A low factory vehicle has a closed box at each corner. This part is the end wall of two of them. Sizes are from the vehicle's centre plane (x) and the floor (z).

- It stands on a cross beam whose top is at z 190, and closes the box from x 375 to the inner face of the side wall at x 940. Beside the lamp's place the side wall has a notch of its own, from z 190 to z 350.
- The cover's underside is at z 430.
- A signal lamp 72 mm across passes through the wall's plane at x 902, from z 190 to z 347. The beam carries it. Of the two boxes, one is at the vehicle's front and one at its rear; only the front one has a lamp.
- A sheet-metal arm, 2 mm thick, is held against the outside. It has 6.6 mm holes at x 545, 590 and 820, all at z 398, and comes off from outside.
- A 5 mm lead passes at x 650, z 300, in a rubber grommet for a 20 mm hole.
- Dry hall, occasional knocks.
- 120 a year.

The wall only closes the box and holds a light arm, so strength doesn't set its thickness; the threads do. The arm must come off from outside, so its three M6 screws go into tapped holes, and a 6 mm plate gives them one diameter of thread without nuts. S235 welds readily to beam and walls.

The plate is 565 × 230 mm and ends at z 420, 10 mm under the cover. The lamp's outer edge is at x 938, only 2 mm short of the plate's end, and the side wall is cut away beside it. A closed window would leave a useless strip there, so the cut-out is a notch, open to the side and to the bottom. It starts at x 862 and ends at z 350, which clears the lamp by 4 mm beside and 3 mm above. The 70 mm of plate over it still reaches the side wall and ties the corner.

The rear box has no lamp, and there the notch would leave a hole of 78 × 160 mm. So the wall is cut in two forms, 60 a year of each: with the notch for the front, and without it for the rear. The side wall's designer is asked to leave out the notch beside the rear wall too, which is 160 mm high and reaches to 90 mm from the vehicle's end; with it, this wall's edge would have nothing to be welded to there.

The outline, notch and 20 mm grommet hole are laser-cut flat; drilling and tapping follow. Nothing is folded.

CAD program (CadQuery, mm):

```python
"""Box front, drawn flat: x from the vehicle's centre plane, y is the height over the floor (the brief's z), and the thickness lies along z."""

import cadquery as cq

HALF_WIDTH = 950
DECK = 190
BOX_TOP = 420
BEAM = (80, 160, 6)  # EN 10219 hollow section: width, height, wall
SPINE_X = 335
SPINE_OUT = SPINE_X + BEAM[0] / 2
SIDE_T = 10
WALL_T = 6
BOX_OUT = HALF_WIDTH - SIDE_T
LAMP_NOTCH = (862, 90, 350)  # from x, depth of the side wall's notch (not used here), up to this height
GROMMET_D = 20
POST_X = 650
POST_PORT_Z = 300
ARM_SCREWS = ((545, 398), (590, 398), (820, 398))


def mid(t):
    """The plane that a plate of thickness t is drawn on, so that it lies evenly about z = 0."""
    return cq.Workplane("XY", origin=(0, 0, -t / 2))


def area(x0, x1, y0, y1, r=0):
    plate = (
        mid(WALL_T)
        .center((x0 + x1) / 2, (y0 + y1) / 2)
        .rect(x1 - x0, y1 - y0)
        .extrude(WALL_T)
    )
    return plate.edges("|Z").fillet(r) if r else plate


def circles(d, points):
    return mid(WALL_T).pushPoints(points).circle(d / 2).extrude(WALL_T)


def box_front(lamp):
    """Only the front box has a lamp; without one the wall stays whole."""
    wall = area(SPINE_OUT, BOX_OUT, DECK, BOX_TOP)
    if lamp:
        wall = wall.cut(area(LAMP_NOTCH[0], HALF_WIDTH, DECK - 20, LAMP_NOTCH[2], 6))
    return wall.cut(circles(GROMMET_D, [(POST_X, POST_PORT_Z)])).cut(circles(6, ARM_SCREWS))


result = box_front(lamp=True)  # the front wall
```
